An air cylinder moves this part through 15 mm, and the part drives three links that swing a gripper's fingers. The cylinder's end plate is the datum, and the part lies below it. The plate has two M4 threads on one diagonal and two plain 4.1 mm holes on the other, all 8.5 mm from the centre. Three fixed posts, 6.35 mm across, pass through at radius 25 mm, 120° apart, one of them midway between the diagonals; seen from above, an M4 thread lies 45° anticlockwise from it. On the same rays, the link pins lie at radius 31 mm and 4 mm below the datum; each is a 4 mm steel sleeve in a fork with a 13 mm gap. Each pin carries up to 63 N along the stroke and 25 N outward. Between the posts, bolts with heads 8.1 mm across corners must pass at radius 25 mm. Yearly need: 200, for indoor use without lubrication.

A flat three-armed plate does the whole job, so it is printed solid in PLA, 8 mm thick, and its holes are cut in one jig. The sides of the hub lie 19 mm from the centre, which lets the bolt heads pass with 2 mm to spare.

The arms are 12.4 mm wide, for 0.3 mm a side in the forks, and have round ends about the pins. Post bores of 6.6 mm give 0.25 mm of play: the posts take side load without binding. Two pressed 4 mm dowels locate the plate, and two countersunk M4 screws hold it.

The post bore is the arm's weak section, with about 8.4 mm of width left across its centre. Bending there is 63 × 6 = 378 N mm, or about 4 MPa. Between post bore and pin hole only 0.65 mm remains, so the load runs through the walls beside the bore.

The part in build123d (millimetres):

```python
"""Slider. z = 0 is its lower face; the end plate, the datum, lies on z = 8."""

import math
from build123d import *

ARMS = (90, 210, 330)  # directions of the fingers
PLATE_T = 8  # thickness
EYE_R = PLATE_T / 2  # round ends at all pivots
TONGUE_W = 12.4
SLIDER_PIN_R = 31  # lower link pins from the centre line
LEAD_IN = 0.4  # chamfer on bores and on the arms' round ends
M4_CLEAR = 4.5
SINK_D = 9  # 90 degree countersink: a DIN 7991 M4 head lies 0.2 under the face
PIVOT_HOLE = 4.1  # on the link pin's 4 mm sleeve
POST_R = 25  # circle of the posts and of the bolts between them
SLIDER_FLAT = 19
SLIDER_BORE = 6.6  # runs on a post with 0.25 of play, so that the posts take the side load of an uneven grip
DOWEL_D = 4
END_HOLES = 17  # apart: two M4 threads and two plain holes
END_THREADS = [(side * END_HOLES / math.sqrt(8), -side * END_HOLES / math.sqrt(8)) for side in (-1, 1)]
DOWELS = [(x, -y) for x, y in END_THREADS]


def polar(r, angle):
    return r * math.cos(math.radians(angle)), r * math.sin(math.radians(angle))


def bore_tool(d, length, lead=LEAD_IN):
    """A through hole along z, centred on the origin, with a lead-in at both mouths."""
    r, h = d / 2, length / 2
    with BuildPart() as tool:
        with BuildSketch(Plane.XZ):
            Polygon((0, -h), (r + lead, -h), (r, lead - h), (r, h - lead), (r + lead, h), (0, h), align=None)
        revolve(axis=Axis.Z)
    return tool.part


def arm_tool(pin_r, width):
    """One arm, along x, with its round end."""
    with BuildPart() as arm:
        with BuildSketch(Plane.XZ):
            Rectangle(pin_r, PLATE_T, align=(Align.MIN, Align.MIN))
            with Locations((pin_r, EYE_R)):
                Circle(EYE_R)
        extrude(amount=width / 2, both=True)
    return arm.part


def hub_outline(flat, width):
    """Corners of a three-sided plate whose sides run into the arms."""
    reach = 2 * flat - width / 2 * math.tan(math.radians(60))
    half = math.degrees(math.atan2(width / 2, reach))
    return [polar(math.hypot(reach, width / 2), arm + side * half) for arm in ARMS for side in (-1, 1)]


ON_ARMS = [Rot(0, 0, arm) for arm in ARMS]
ACROSS, FLIP = Rot(-90, 0, 0), Rot(180, 0, 0)

with BuildPart() as slider:
    with BuildSketch():
        Polygon(*hub_outline(SLIDER_FLAT, TONGUE_W), align=None)
    extrude(amount=PLATE_T)
    with Locations(*ON_ARMS):
        add(arm_tool(SLIDER_PIN_R, TONGUE_W))
    chamfer(slider.edges().filter_by(GeomType.CIRCLE), LEAD_IN)  # leads the tongues into the links
    with Locations(*ON_ARMS):
        with Locations(Pos(SLIDER_PIN_R, 0, EYE_R) * ACROSS):
            add(bore_tool(PIVOT_HOLE, TONGUE_W), mode=Mode.SUBTRACT)
        with Locations((POST_R, 0, EYE_R)):
            add(bore_tool(SLIDER_BORE, PLATE_T), mode=Mode.SUBTRACT)
    with Locations(*[Pos(x, y, 0) * FLIP for x, y in END_THREADS]):
        CounterSinkHole(M4_CLEAR / 2, SINK_D / 2, counter_sink_angle=90)
    with Locations(*[(x, y, EYE_R) for x, y in DOWELS]):
        add(bore_tool(DOWEL_D, PLATE_T), mode=Mode.SUBTRACT)

result = slider.part
```
